A cross slide's welded steel box is closed at each side by this part, which also stops the slide. Measure from the box's front edge and its mid-height.

- The box is 187.5 mm deep and 280 mm high. Floor, top and back are 10 mm plate and butt against the part's inner face.
- A 25 mm square rail lies on the floor along the front edge and meets the part from 130 to 105 mm below mid-height. Another lies under the top in the same way.
- The slide's 20 mm square stop bar strikes 84 mm below mid-height and overlaps the box's depth by only 8 mm. The motor can stall against it with 5.2 kN.
- A rack behind the bar, its top 71.5 mm below mid-height, is greased from outside with the slide in place.
- Wet and gritty. 60 a year.

The stop load decides the thickness. The bar bears on 8 × 20 mm, so 5.2 kN presses with 33 MPa. It strikes 21 mm above the rail's upper edge. If only a 30 mm strip of plate carries that bending, 5,200 × 21 / (30 × 10²/6) gives 218 MPa. S355 at 10 mm holds this, provided the plate is welded to the rail as well as to floor and top.

For greasing, a notch opens from the front edge, 30 mm deep and 32 mm high. It spans 72 to 40 mm below mid-height: from the level of the rack's top upward, and 2 mm above the stop bar, whose landing stays whole.

The outline is otherwise the box's own section, 187.5 × 280 mm. The part is flat and everything is laser-cut straight through, so the same piece serves both sides.

The model, in build123d:

```python
"""Box end."""

from build123d import *

MAST_X = -395
MAST_A = 350
PAD_T = 20
PAD_PLAY = 0.5
PAD_SHIM = 2
SLEEVE_T = 10
SLEEVE_IN = MAST_A / 2 + PAD_PLAY + PAD_T + PAD_SHIM
SLEEVE_OUT = SLEEVE_IN + SLEEVE_T
ROLL_Z = 1142
BOX_H = 280
BOX_END_T = 10
BOX_FRONT = -860
BOX_NOTCH_Z, BOX_NOTCH = 1086, (30, 32)  # in each end: depth and height; the rack is greased through it
POST_A = 70
BOX_BACK = MAST_X - SLEEVE_OUT - POST_A


def cut_window(at, w, h, r):
    with Locations(at):
        RectangleRounded(w, h, r, mode=Mode.SUBTRACT)


with BuildPart() as end:
    with BuildSketch(Plane.XZ):
        with Locations(((BOX_BACK - BOX_FRONT) / 2, 0)):
            RectangleRounded(BOX_BACK - BOX_FRONT, BOX_H, 1.5)
        cut_window((0, BOX_NOTCH_Z - ROLL_Z), 2 * BOX_NOTCH[0], BOX_NOTCH[1], 2)
    extrude(amount=BOX_END_T / 2, both=True)

result = end.part
```
